At the wrist of a packing robot, two side plates end in a common tool face. This part joins them and carries whatever tool hangs below.

- Datum: the centre of the tool face, the underside. x runs along the wrist's pin.
- The side plates stand on top at x = ±56 mm. They are 16 mm thick and 64 mm deep, with M8 threads at y = ±20. The one at x = -56 mm has a 5 mm dowel at y = 0.
- The tool face follows ISO 9409-1-31.5: 20 mm recess, four M5 on a 31.5 mm circle, 5 mm dowel.
- Larger tools also hang on M8 screws at 252 x 50 mm, and lie flat on the whole underside.
- Two air fittings (M5) screw in on top at x = 88 and 108, and a sensor splitter (M4) at x = -92.
- Rated load is 30 kg. At the drives' peak the face sees 7.5 kN vertically.
- Quantity: 60 a year.

A flat bar of 6061-T6 does the job, 296 x 76 x 13 mm, milled on both faces and anodised. The length takes the outer screws with 22 mm of edge beyond them, and the width covers the side plates' 64 mm feet.

Tools lie flat on the underside, so the side plates' M8 heads must vanish. They sit in 15 mm counterbores 8.5 mm deep, which leaves 4.5 mm under each head.

The peak load bends the plate most at the screws of the side plate at x = -56 mm, 70 mm from the outer ones, where two counterbores and the dowel hole between them leave 41 mm of full thickness: 3,750 x 70 / (41 x 13² / 6) = 227 MPa. That is still below the alloy's yield strength of about 240 MPa, but only by some 5%.

The 20 mm recess is 5 mm deep. The dowel holes are reamed to 5.02 mm, so pins fixed in the neighbours slide in. One dowel sets the tool's angle, and the other places the plate on the wrist. The threads for fittings and splitter run right through.

CAD program (CadQuery, mm):

```python
"""Tool plate."""

import cadquery as cq

SLIP = 0.02
CLEAR = {3: 3.4, 4: 4.5, 5: 5.5, 6: 6.6, 8: 9, 10: 11, 12: 13.5, 16: 17.5}
LINK = 40
LINK_GAP = 10
LEAD_IN = 0.5
RING = 3
CHEEK_T = 16
CHEEK_SCREWS = (-20, 20)
CHEEK_Z = LINK_GAP / 2 + LINK + RING
TOOL_PLATE, TOOL_BOLTS, TOOL_CIRCLE, TOOL_PILOT = (296, 76, 13), (252, 50), 31.5, 20  # ISO 9409-1-31.5
HEAD_TEE_X = (108, 88)
SPLITTER_X = -92


def cheek_screws():
    x = CHEEK_Z + CHEEK_T / 2
    return [(sx, y) for sx in (-x, x) for y in CHEEK_SCREWS]


w, d, t = TOOL_PLATE
plate = cq.Workplane("XY").box(w, d, t, centered=(True, True, False)).edges("|Z").fillet(4)

# Pilot bore with a lead-in at its mouth
plate = plate.pushPoints([(0, 0)]).circle(TOOL_PILOT / 2).cutBlind(5)
plate = plate.faces("<Z").edges(cq.selectors.RadiusNthSelector(-1)).chamfer(LEAD_IN)

result = (
    cq.Workplane("XY")
    .add(plate.val())
    .polarArray(TOOL_CIRCLE / 2, 45, 360, 4)
    .circle(5 / 2)
    .cutBlind(t)
    .pushPoints([(x, 0) for x in HEAD_TEE_X])
    .circle(5 / 2)
    .cutBlind(t)
    .pushPoints([(SPLITTER_X, 0)])
    .circle(4 / 2)
    .cutBlind(t)
    .pushPoints([(TOOL_CIRCLE / 2, 0), (-CHEEK_Z - CHEEK_T / 2, 0)])
    .circle((5 + SLIP) / 2)
    .cutBlind(t)
    .rarray(*TOOL_BOLTS, 2, 2)
    .circle(CLEAR[8] / 2)
    .cutBlind(t)
    .pushPoints(cheek_screws())
    .circle(CLEAR[8] / 2)
    .cutBlind(t)
    .pushPoints(cheek_screws())
    .circle(15 / 2)
    .cutBlind(8.5)
)
```
